Stacks of this part form the six toothed cores, each 12 mm long, of a stepper motor's rotor. A core takes 23 of them and one end sheet, which is pierced where these have pits and pegs. The motor makes 1.8° steps, four to a tooth pitch. About the axis, the rotor runs in a 50.16 mm bore with 0.08 mm of air a side. The shaft's seat is 19.96 mm, with a keyway 4 mm wide whose floor is 8.68 mm from the axis. Ring magnets, 45 mm outside and 20.2 mm inside, are glued between pairs of cores, and the two cores of a pair must stand half a tooth pitch apart. Each core passes on 1.4 N·m through glue. The layers have to stay together while they are handled. At 2.76 million a year, a second version for the offset would be unwelcome.

Four steps of 1.8° make a pitch of 7.2°, hence 50 teeth. Once ground, the gaps between them are 1.9 mm wide at the rim, 1.3 mm at the root and 1.3 mm deep, which leaves teeth about 1.2 mm wide at their tips. The rim's 50.00 mm is reached by grinding the finished rotor. The sheet is stamped at 50.2 mm, which leaves 0.1 mm a side to grind: a core can sit 0.02 mm off centre in its glue, and a rim stamped at 50.00 mm would not clean up. The flanks of the gaps are carried on outward through this stock. The end sheet is ground along with the others, so its designer is asked for the same 50.2 mm rim.

The sheet is 0.5 mm M400-50A, stamped in a progressive die. Its 20 mm bore leaves 0.04 mm on the diameter for glue, and a 3.96 mm tab enters the keyway. The tab stands a quarter pitch from the nearest tooth. A core that is turned over puts that quarter on the other side, so it gains the half pitch, and one sheet serves both cores.

Four half-sheared pegs, 2 mm across at 17 mm radius, press into pits in the next sheet. The last ones enter the end sheet's holes, so that none stands proud of the core. They are placed evenly about the tab, so a turned core is no different.

The part in CadQuery (millimetres):

```python
"""Rotor sheet."""

import math
import cadquery as cq

SHEET_T = 0.5
POLES = 8
ROTOR_TEETH = 50
TOOTH_PITCH = 360 / ROTOR_TEETH
STEP = TOOTH_PITCH / 4
ROTOR_D = 50  # ground on the shaft's centres once the glue has set
RIM_STOCK = 0.1  # a side, stamped on for the grinding
GULLET_W, GULLET_FLOOR = 1.9, 1.3  # between two teeth, at their ground tips and at their roots
GULLET_DEPTH = 1.3
DIMPLE_D = 2  # half-sheared pegs interlock the sheets
DIMPLE_H = SHEET_T / 2
DIMPLE_GRIP = 0.02  # a peg is so much wider than its pit
ROTOR_DIMPLE_R = 17
CORE_BORE = 20
TAB_W, TAB_H = 4, 1.2  # keys each sheet to the shaft
GLUE_GAP = 0.04
POLE_ANGLES = [k * 360 / POLES for k in range(POLES)]
ROTOR_GULLETS = [90 + STEP + k * TOOTH_PITCH for k in range(ROTOR_TEETH)]  # a quarter pitch off the tab
ROTOR_DIMPLES = [(ROTOR_DIMPLE_R * math.cos(math.radians(a)), ROTOR_DIMPLE_R * math.sin(math.radians(a))) for a in POLE_ANGLES[1::2]]


def gullet(radius, way, over=GULLET_DEPTH / 2):
    """Corners of the gap between two teeth, on the x axis, from over beyond their tips. It is sunk inward from the rotor's rim (way -1)."""
    root, past, mouth = radius + way * GULLET_DEPTH, radius - way * over, GULLET_W + (GULLET_W - GULLET_FLOOR) * over / GULLET_DEPTH
    return [(past, -way * mouth / 2), (root, -way * GULLET_FLOOR / 2), (root, way * GULLET_FLOOR / 2), (past, way * mouth / 2)]


def rotor_profile():
    """A core that is turned over on the shaft stands half a tooth pitch from its neighbour."""
    corners = gullet(ROTOR_D / 2, -1)
    return (
        cq.Sketch()
        .circle(ROTOR_D / 2 + RIM_STOCK)
        .push([cq.Location(cq.Vector(0, 0, 0), cq.Vector(0, 0, 1), a) for a in ROTOR_GULLETS])
        .polygon([*corners, corners[0]], mode="s")
        .reset()
        .circle(CORE_BORE / 2, mode="s")
        .push([(0, CORE_BORE / 2)])
        .rect(TAB_W - GLUE_GAP, 2 * TAB_H)
        .reset()
        .clean()
    )


profile = rotor_profile()
dimples = ROTOR_DIMPLES

pits = cq.Workplane("XY").pushPoints(dimples).circle(DIMPLE_D / 2).extrude(DIMPLE_H)
pegs = (
    cq.Workplane("XY", origin=(0, 0, SHEET_T))
    .pushPoints(dimples)
    .circle((DIMPLE_D + DIMPLE_GRIP) / 2)
    .extrude(DIMPLE_H)
)

result = cq.Workplane("XY").placeSketch(profile).extrude(SHEET_T).cut(pits).union(pegs)
```
